This part closes a small centrifugal blower and forms its inlet; 100,000 a year. From the impeller's axis and the housing's top face, the housing is a spiral channel opening from 31 mm radius by 2.4 mm a quarter turn into a duct heading 198° that ends 73 mm behind the axis, with 1.4 mm walls. Its four screws, 2.2 mm, are at (29.5, 29.5), (28, −28), (−26, −26) and (−34, 34.5).

The impeller, 54 mm across, turns at 10,000 rpm. Its nose reaches 2.7 mm above the face, and a neck ring between radii 23.2 and 24.3 mm reaches 0.6 mm; the top of the shroud that carries this ring lies 1 mm below the face. Little air may leak back past that ring. A dust box sits 8 mm above the face, with an opening of Ø32 mm, and seals on 3 mm foam that pushes with under 5 N. With the box out, a 12 mm test finger must not reach the impeller.

Leakage round the impeller's eye costs a small blower much of its flow, so the inlet is shaped round the neck ring. A groove passes over the ring, and a lip goes down inside it, both with 0.45 mm of clearance. Air has to turn twice to leak back, and nothing rubs.

The inlet rises to 6 mm above the housing. That leaves 2 mm for the 3 mm foam, which is squeezed by a third.

Eight curved spokes, 1.4 mm wide and 2.4 mm deep, cross the 32 mm opening. At the rim their pitch is 12.6 mm, so the gaps are below 11.2 mm and keep out the test finger. The grille's underside clears the impeller's nose by 0.9 mm.

The plate is 1.4 mm ABS, injection moulded. A low rib fits inside the spiral with 0.2 mm of play and centres the cover before the screws go in.

The part in build123d (millimetres):

```python
"""Blower cover. The impeller's axis is the z axis, and the housing's top face lies at z = 27."""

import functools
import math
from build123d import *

DRAFT = 1
CLEAR_D = 2.5
INSIDE_R = 0.7
BODY_R = 125
UNDER_Z = 7
BOX_Z = 35
GASKET_THICK = 3
GASKET_SQUEEZE = 1
INLET_R = 16
GRILLE_SPOKES = 8
GRILLE_THICK = 2.4
INLET_Z = BOX_Z - GASKET_THICK + GASKET_SQUEEZE
SCROLL_R, SCROLL_STEP, DUCT_ANGLE, DUCT_END = 31, 2.4, 18, -73
SCROLL_TOP = 27
SCROLL_WALL = 1.4
FAN_EARS = [(29.5, 29.5), (28, -28), (-26, -26), (-34, 34.5)]
IMPELLER_R = 27
SHROUD_R = 23
IMPELLER_Z = (14.4, 26)
SEAL_R, SEAL_Z, SEAL_GAP = (SHROUD_R + 0.2, SHROUD_R + 1.3), 27.6, 0.45


def polar(r, angle, centre=(0, 0)):
    return centre[0] + r * math.cos(math.radians(angle)), centre[1] + r * math.sin(math.radians(angle))


def oblong(x0, x1, y0, y1, corner=0):
    with BuildSketch() as plan:
        with Locations(((x0 + x1) / 2, (y0 + y1) / 2)):
            RectangleRounded(abs(x1 - x0), abs(y1 - y0), corner) if corner else Rectangle(abs(x1 - x0), abs(y1 - y0))
    return plan.sketch


def discs(d, points=((0, 0),)):
    with BuildSketch() as plan:
        with Locations(*points):
            Circle(d / 2)
    return plan.sketch


def drafted(plan, z0, z1, lean=DRAFT):
    """A prism with the section plan at z0, which narrows toward z1 by lean degrees a side."""
    way = math.copysign(1, z1 - z0)
    prisms = [Solid.extrude(Pos(0, 0, z0) * face, (0, 0, z1 - z0)) for face in plan.faces()]
    if lean:
        prisms = [p.draft([f for f in p.faces() if abs(f.normal_at().Z) < 0.1], Plane((0, 0, z0), z_dir=(0, 0, way)), lean) for p in prisms]
    return prisms[0] if len(prisms) == 1 else Compound(prisms)


def pad(plan, z0, z1, lean=DRAFT, mode=Mode.ADD):
    add(drafted(plan, z0, z1, lean), mode=mode)


def pocket(plan, z0, z1, lean=DRAFT):
    pad(plan, z0, z1, lean, Mode.SUBTRACT)


def turned(profile, rounded=(), radius=INSIDE_R):
    """The solid of revolution about z of a profile of (r, z) points, rounded at the corners with the given numbers."""
    with BuildPart() as body:
        with BuildSketch(Plane.XZ) as section:
            Polygon(*profile, align=None)
            if rounded:
                fillet([section.vertices().sort_by_distance(profile[k])[0] for k in rounded], radius)
        revolve(axis=Axis.Z)
    return body.part


def ear_plan(point, toward, width=7):
    """A round-ended lug from a screw toward the body that it belongs to."""
    with BuildSketch() as plan:
        SlotCenterPoint(((point[0] + toward[0]) / 2, (point[1] + toward[1]) / 2), point, width)
    return plan.sketch


def scroll_plan(grow=0):
    """A four-centre spiral that opens anticlockwise from its tongue into the duct, which is drawn overlong."""
    s = SCROLL_STEP / 2
    tongue = 270 + DUCT_ANGLE - math.degrees(math.acos((grow - SCROLL_R * math.sin(math.radians(DUCT_ANGLE))) / (SCROLL_R + grow)))
    centres, limits = [(s, -s), (s, s), (-s, s), (-s, -s)], [tongue, 270, 360, 450, 450 + DUCT_ANGLE]
    with BuildSketch() as plan:
        with BuildLine():
            arcs = [CenterArc(c, SCROLL_R + grow + k * SCROLL_STEP, limits[k], limits[k + 1] - limits[k]) for k, c in enumerate(centres)]
            start, end = tuple(arcs[0] @ 0)[:2], tuple(arcs[-1] @ 1)[:2]
            Polyline(end, polar(80 + grow, 180 + DUCT_ANGLE, end), polar(55 + grow, 180 + DUCT_ANGLE, start), start)
        make_face()
    return plan.sketch


def before_outlet():
    return drafted(oblong(DUCT_END, BODY_R, -BODY_R, BODY_R), INLET_Z + 1, UNDER_Z)


def inlet_cone():
    """The inlet's underside: it flares to a lip inside the impeller's neck ring, and a groove goes over that ring."""
    (inner, outer), lip, groove = SEAL_R, IMPELLER_Z[1] + SEAL_GAP, SEAL_Z + SEAL_GAP
    return [(INLET_R + 2, INLET_Z - GRILLE_THICK), (inner - 1.9, groove + 0.8), (inner - 1.6, lip), (inner - SEAL_GAP, lip), (inner - SEAL_GAP + 0.03, groove),
            (outer + SEAL_GAP - 0.03, groove), (outer + SEAL_GAP, SCROLL_TOP)]


@functools.cache
def make_blower_cover():
    top = SCROLL_TOP + SCROLL_WALL
    with BuildSketch() as grille:
        Circle(4)
        with PolarLocations(0, GRILLE_SPOKES):
            add(curved_strip([polar(3.3, 0), polar(10, 22), polar(INLET_R + 0.9, 45)], 1.4))
    with BuildPart() as cover:
        pad(scroll_plan(SCROLL_WALL), SCROLL_TOP, top, 0)
        for x, y in FAN_EARS:
            pad(ear_plan((x, y), (0.8 * x, 0.8 * y)), SCROLL_TOP, top, 0)
        pad(scroll_plan(-0.2) - scroll_plan(-1.3), SCROLL_TOP, SCROLL_TOP - 1.4, 0)  # locates it in the housing
        add(before_outlet(), mode=Mode.INTERSECT)
        pocket(discs(2 * IMPELLER_R - 1.4), SCROLL_TOP, top, 0)
        add(turned([(INLET_R, INLET_Z), (INLET_R, INLET_Z - GRILLE_THICK), *inlet_cone(), (IMPELLER_R - 0.4, SCROLL_TOP), (IMPELLER_R - 0.4, top), (IMPELLER_R - 1.4, top + 1),
                    (INLET_R + 4.4, INLET_Z - 1.5), (INLET_R + 4.2, INLET_Z)]))
        pad(grille.sketch, INLET_Z - GRILLE_THICK, INLET_Z, 0)
        pocket(discs(CLEAR_D, FAN_EARS), SCROLL_TOP, top, 0)
    return cover.part


def curved_strip(points, thick):
    """A strip along the arc through three points."""
    arc = Edge.make_three_point_arc(*points)
    side = lambda way: [arc.arc_center + (Vector(p) - arc.arc_center) * (1 + way * thick / 2 / arc.radius) for p in points]
    with BuildSketch() as plan:
        with BuildLine():
            ThreePointArc(*side(1))
            ThreePointArc(*side(-1))
            for end in (0, -1):
                Line(side(1)[end], side(-1)[end])
        make_face()
    return plan.sketch


result = make_blower_cover()
```
